300 times a year a robot's elbow needs a gear on the rear end of a 35 mm hollow shaft that bends the wrist. A 41-tooth pinion of module 2.5 drives it at 135 mm centres, with 59 N m at the wheel for moments and up to about 1,840 rpm.

From the shaft's rear end as datum, a 50 × 80 × 16 mm ball bearing in the case's cover occupies 0 to 16 mm and has to support the shaft through this gear. The cover's inner face is at 16 mm. The pinion's teeth lie from 17 to 37 mm. A thrust bearing, 35 × 52 × 4 mm, runs against a neighbour's face at 44 mm and needs 0.2 mm of float. The key is 10 × 8 × 32 mm.

The centres fix the count: 2 × 135 / 2.5 − 41 = 67 teeth, 172.5 mm over the tips. One piece serves as gear, bearing journal and thrust face, so the shaft stays a plain tube.

The journal is 50.01 mm across and 16 mm long, a light press in the bearing. A 60 mm shoulder, 4 mm long, then holds the inner ring and keeps the teeth clear of the cover. The teeth run from 20 to 39.8 mm, and that end face leaves the thrust bearing its 4 mm and the 0.2 mm float. They overlap the pinion by 17 mm. The tooth force is 59 / 0.084 = 700 N, which this width carries easily.

The bore is 35 mm with a keyway right through; under the journal 4 mm of wall stays over the middle of it, and 3.4 mm at its corners. I turn the blank in 16MnCr5, hob it and harden the teeth.

CAD program (CadQuery, mm):

```python
"""Bend wheel."""

from math import acos, cos, degrees, pi, radians, sin, tan
import cadquery as cq

KEY = {17: (5, 5), 20: (6, 6), 24: (8, 7), 35: (10, 8), 50: (14, 6)}  # DIN 6885: width, height
LIGHT_PRESS = 0.01


def polar(radius, angle):
    return radius * cos(radians(angle)), radius * sin(radians(angle))


def keyway(bore, start, end):
    """A hub's keyway, toward +X."""
    width, height = KEY[bore]
    reach = bore / 2 + height * 0.4 + 0.3
    return cq.Workplane("XY", origin=(0, 0, start)).box(reach, width, end - start, centered=(False, True, False))


def teeth(module, count, start, end, backlash=0.15):
    """The involute tooth gaps to cut from a blank; a tooth points along +X."""
    pitch_r, angle = module * count / 2, radians(20)
    base_r, root_r, tip_r = pitch_r * cos(angle), pitch_r - 1.25 * module, pitch_r + module
    involute = lambda a: tan(a) - a
    half = lambda r: degrees((pi * module / 2 - backlash) / 2 / pitch_r + involute(angle) - involute(acos(min(1, base_r / r))))
    low = max(base_r, root_r + 0.3)
    middle, high = (low + tip_r) / 2, tip_r + 0.1
    gaps = cq.Workplane("XY", origin=(0, 0, start)).circle(tip_r + 2).moveTo(*polar(low, -half(low)))
    for k in range(count):
        a, b = k * 360 / count, (k + 1) * 360 / count
        gaps = (
            gaps.threePointArc(polar(middle, a - half(middle)), polar(high, a - half(high)))
            .lineTo(*polar(high, a + half(high)))
            .threePointArc(polar(middle, a + half(middle)), polar(low, a + half(low)))
            .lineTo(*polar(root_r, a + half(low)))
            .lineTo(*polar(root_r, b - half(low)))
            .lineTo(*polar(low, b - half(low)))
        )
    return gaps.close().extrude(end - start)


MODULE = 2.5
J5_TEETH = (41, 67)
BEARING_BIG = (50, 80, 16)
PINION_X = -141
J4_WHEEL_X = -97
J5_TUBE = (35, 21)
THRUST_BEARING, END_FLOAT = (35, 52, 4), 0.2  # between the roll wheel and the bend wheel
BEND_WHEEL_L = J4_WHEEL_X - PINION_X - THRUST_BEARING[2] - END_FLOAT


def tip_r(count):
    return MODULE * (count + 2) / 2


bore, tip, journal, seated = J5_TUBE[0] / 2, tip_r(J5_TEETH[1]), (BEARING_BIG[0] + LIGHT_PRESS) / 2, BEARING_BIG[2]
edge = 0.5  # chamfer on the square outer corners

# (radius, z) profile turned about Z
blank = (
    cq.Workplane("YZ")
    .polyline([
        (bore, edge), (bore + edge, 0),
        (journal - edge, 0), (journal, edge),
        (journal, seated),
        (30 - edge, seated), (30, seated + edge),
        (30, 20),
        (tip - edge, 20), (tip, 20 + edge),
        (tip, BEND_WHEEL_L - edge), (tip - edge, BEND_WHEEL_L),
        (bore + edge, BEND_WHEEL_L), (bore, BEND_WHEEL_L - edge),
    ])
    .close()
    .revolve(360, (0, 0, 0), (0, 1, 0))
)

result = (
    blank
    .cut(teeth(MODULE, J5_TEETH[1], 20, BEND_WHEEL_L))
    .cut(keyway(J5_TUBE[0], 0, BEND_WHEEL_L))
)
```
